- Plain bearing for a suspension rocker on an indoor robot; two sit in each rocker, one from each side.
- Rocker: aluminium, 28 wide, with a through bore of 16.
- Pin: stainless steel, 11.96 diameter, held in a fork whose cheeks are 31.4 apart.
- The bush must also keep the rocker off the cheeks.
- Load: 365 N on each rocker with the robot full on a ramp. Of this, 235 N comes from a wheel 53 mm outboard of the rocker's middle, so the two bushes also take a tilting moment of 12.5 N·m.
- Motion: 13 degrees in all, slow and frequent.
- Wet floors, disinfectant and dust. No greasing.
- 600 a year.

Slow rocking without grease, in the wet, suits acetal on stainless steel. It neither rusts nor needs oil. Strong chlorine solution attacks acetal, so spills there are to be rinsed off. The tilting moment loads the outer bush most: with 16.5 mm between the bushes' middles, 365 / 2 + 12,500 / 16.5 = 940 N, or 940 / (12 × 14.5) = 5.4 MPa on average, which acetal bears at this slow motion.

The sleeve is 13 mm long, so two of them leave 2 mm between their ends in the 28 mm rocker and can't meet before their flanges seat. Its outside is 16.08 mm, a light press in the bore, and the last millimetre tapers to 15 mm to start it straight. The bore is 12.1 mm. Even if the whole press fit closes it by 0.08 mm, the pin stays free.

A flange 22 mm across and 1.5 mm thick takes side load. With one on each side the rocker measures 31 mm, which leaves 0.4 mm in the fork. Sleeve and bore are turned in one chucking, so they run true to each other.

CAD program (build123d, mm):

```python
"""Pivot bush."""

from build123d import *

PIN_D, BUSH_D, BUSH_FLANGE, BUSH_L = 12, 16, 1.5, 13


def profile(points):
    """The half section (r, z) of a round piece."""
    with BuildSketch(Plane.XZ, mode=Mode.PRIVATE) as section:
        Polygon(*points, align=None)
    return section.sketch


def stepped(*steps):
    """The outline (r, z) of a round piece from (diameter, from z, to z)."""
    return [(d / 2, z) for d, *ends in steps for z in ends]


PIVOT_BUSH = [(11, -BUSH_FLANGE), (11, 0), (BUSH_D / 2 + 0.04, 0), (BUSH_D / 2 + 0.04, BUSH_L - 1), (BUSH_D / 2 - 0.5, BUSH_L)]
outline = PIVOT_BUSH
bore = stepped((PIN_D + 0.1, -BUSH_FLANGE, BUSH_L))

with BuildPart() as piece:
    revolve(profile([*outline, *bore[::-1]]), Axis.Z)

result = piece.part
```
